A drone lifts our cleaning robot by one handle over its top. The grabber closes from above on a round bar, 9.5 mm across, in the middle of the robot. The handle's two feet stand in 9.6 mm sockets, 20 mm deep and 322 mm apart between centres; an M5 screw crosses each socket 10 mm above the foot's end, in line with the other. Taking the feet's ends as datum, a plate 214 mm wide lies between them with its top at 108 mm, and the grabber needs 100 mm free above it. Nothing may stand higher than 285 mm. The pull is 535 N at the crown, four times the robot's weight. It lives outdoors, and we build 200 a year.

With the bar's diameter given by the grabber, only shape and alloy are left to carry 535 N. A straight bar over 322 mm would see 43 N m. An arch whose feet are held pulls inward on them with about 97 N, and over the 225 mm from socket to crown that takes off 22 N m. The remaining 21 N m over 85 mm³ is 250 MPa. 7075-T6 yields at about 500, while 6061 would be near its limit.

The legs run straight up to 114 mm, past the plate, then bend 60 degrees at a 120 mm radius into a crown of 202 mm radius. The top comes to 250 mm and leaves 132 mm over the plate. At 120 mm the bend stretches the rod's skin by 4%, which suits hard rod.

All bends lie in one plane. Both feet are tapped M5 in one jig so that the threads line up; beside them about 26 mm² is left for 268 N, or 10 MPa. Bending weighs more there. The 97 N take the feet as free to turn, but the deep sockets hold them nearly upright. That eases the crown a little, and puts up to 11 N m into each leg at the socket's mouth and half of it at the thread. 5.5 N m over the 23 mm³ left there is 240 MPa, so the foot sees about 250 in all, half of what 7075-T6 bears. The rod is painted black, but the lowest 20 mm of each foot are masked, and greased when they go in: they have only 0.075 mm of play in their sockets, and a coat of 0.06 mm would make them 9.65 mm thick.

CAD program (CadQuery, mm):

```python
"""Bail. Its feet stand on z = 0."""

import math
import cadquery as cq

LEAD_IN = 0.5  # chamfer on the feet's ends
ROD_X = 161
BAIL_D = 9.525
BAIL_KNEE = 187
BAIL_R = 120
BAIL_BEND = 60
CROWN_R = BAIL_R + (ROD_X - BAIL_R) / math.cos(math.radians(BAIL_BEND))
RAIL_Z = 83
RAIL_H = 20
BAIL_SCREW = 5
FOOT_Z = RAIL_Z - RAIL_H / 2

knee = BAIL_KNEE - FOOT_Z
crown_x = CROWN_R * math.cos(math.radians(BAIL_BEND))
crown_z = knee + BAIL_R * math.sin(math.radians(BAIL_BEND))
path = (
    cq.Workplane("XZ")
    .moveTo(ROD_X, 0)
    .lineTo(ROD_X, knee)
    .tangentArcPoint((crown_x, crown_z), relative=False)
    .tangentArcPoint((-crown_x, crown_z), relative=False)
    .tangentArcPoint((-ROD_X, knee), relative=False)
    .lineTo(-ROD_X, 0)
)
screw_holes = (
    cq.Workplane("YZ", origin=(0, 0, RAIL_Z - FOOT_Z))
    .circle(BAIL_SCREW / 2)
    .extrude(ROD_X + BAIL_D, both=True)
)
bail = (
    cq.Workplane("XY")
    .moveTo(ROD_X, 0)
    .circle(BAIL_D / 2)
    .sweep(path)
    .edges("<Z")
    .chamfer(LEAD_IN)
    .cut(screw_holes)
)

result = bail
```
